- First pinion of a hobby servo, fixed on the motor's shaft. Heights are from the motor's front face; mm.
- Shaft: 1.5 across, with a straight knurl 1.6 over its crests from 1.25 up to the shaft's end at 3.55. The motor's bearing boss ends at 1.0.
- Partner: nylon wheel, 50 teeth, module 0.3, 20°, shift -0.45, centres 8.85, teeth from 2.45 to 3.45, with about 0.1 of end play either way. Reduction 50:9.
- The motor goes in with the pinion already on it, through a hole 5.0 across. A fixed ceiling stands at 3.75.
- 13,200 rpm, 1.9 mN m at stall, sudden reversals, grease.
- 200,000 a year.

It must grip a thin shaft through constant reversals, with very little metal round the bore. Brass C360 does this: the steel knurl bites into it, and it cuts cleanly. The blank is turned and drilled in one chucking, then hobbed on its bore so that the teeth run true to the shaft.

Nine teeth at module 0.3 follow from the partner and the ratio. The +0.45 shift nearly removes the undercut that nine teeth would otherwise have, and it leaves 0.36 mm between root and bore. Over the tips it measures 3.6 mm, well inside the 5.0 mm hole.

The mesh needs only 1 mm of face. The pinion is 2.3 mm long to use the whole knurl, which has to hold 1.9 / 0.75 = 2.5 N at the shaft's surface. The 1.5 mm bore is 0.1 mm under the knurl's crests and countersunk where the shaft enters. The upper tooth ends are chamfered 0.15 mm.

The model, in CadQuery:

```python
"""Pinion. Its lower end, where the shaft enters, is at z = 0, which is 1.25 above the motor's front face."""

from math import acos, cos, pi, radians, sin, tan
import cadquery as cq

STAGE_1 = (0.3, 9, 50, 0.45, -0.45, 0.18)
PRESSURE_ANGLE = 20
PINION_DEPTH = 2.25
PINION_L, PINION_BORE, PINION_CHAMFER = 2.3, 1.5, 0.15


def polar(radius, angle):
    return radius * cos(angle), radius * sin(angle)


def tip_radius(module, count, shift):
    return module * (count / 2 + 1 + shift)


def teeth(module, count, shift, depth):
    """The outline of an involute gear with round roots; one tooth is centred on +X."""
    alpha = radians(PRESSURE_ANGLE)
    base, tip = module * count / 2 * cos(alpha), tip_radius(module, count, shift)
    root, form = tip - depth * module, tip - 2.05 * module
    start = max(base, form)

    def half_angle(r):
        roll = acos(min(base / r, 1))
        return (pi / 2 + 2 * shift * tan(alpha)) / count + tan(alpha) - alpha - tan(roll) + roll

    radii = [start + (tip - start) * (k / 4) ** 1.5 for k in range(5)]
    foot, pitch = half_angle(start), 2 * pi / count
    outline = cq.Workplane("XY").moveTo(*polar(form, -foot))
    for middle in (k * pitch for k in range(count)):
        rising = [polar(r, middle - half_angle(r)) for r in radii]
        falling = [polar(r, middle + half_angle(r)) for r in reversed(radii)]
        if form < start:
            outline = outline.lineTo(*rising[0])
        outline = (
            outline.spline(rising[1:], includeCurrent=True)
            .threePointArc(polar(tip, middle), falling[0])
            .spline(falling[1:], includeCurrent=True)
        )
        if form < start:
            outline = outline.lineTo(*polar(form, middle + foot))
        outline = outline.threePointArc(polar(root, middle + pitch / 2), polar(form, middle + pitch - foot))
    return outline.close()


module, count, _, shift, _, _ = STAGE_1
tip = tip_radius(module, count, shift)

chamfer = (
    cq.Workplane("XZ")
    .polyline([
        (tip - PINION_CHAMFER, PINION_L),
        (tip + 0.1, PINION_L - PINION_CHAMFER - 0.1),
        (tip + 0.1, PINION_L),
    ])
    .close()
    .revolve(360, (0, 0), (0, 1))
)

result = (
    teeth(module, count, shift, PINION_DEPTH)
    .extrude(PINION_L)
    .cut(chamfer)
    .faces("<Z")
    .workplane(origin=(0, 0, 0))
    .cskHole(PINION_BORE, PINION_BORE + 0.2, 90)
)
```
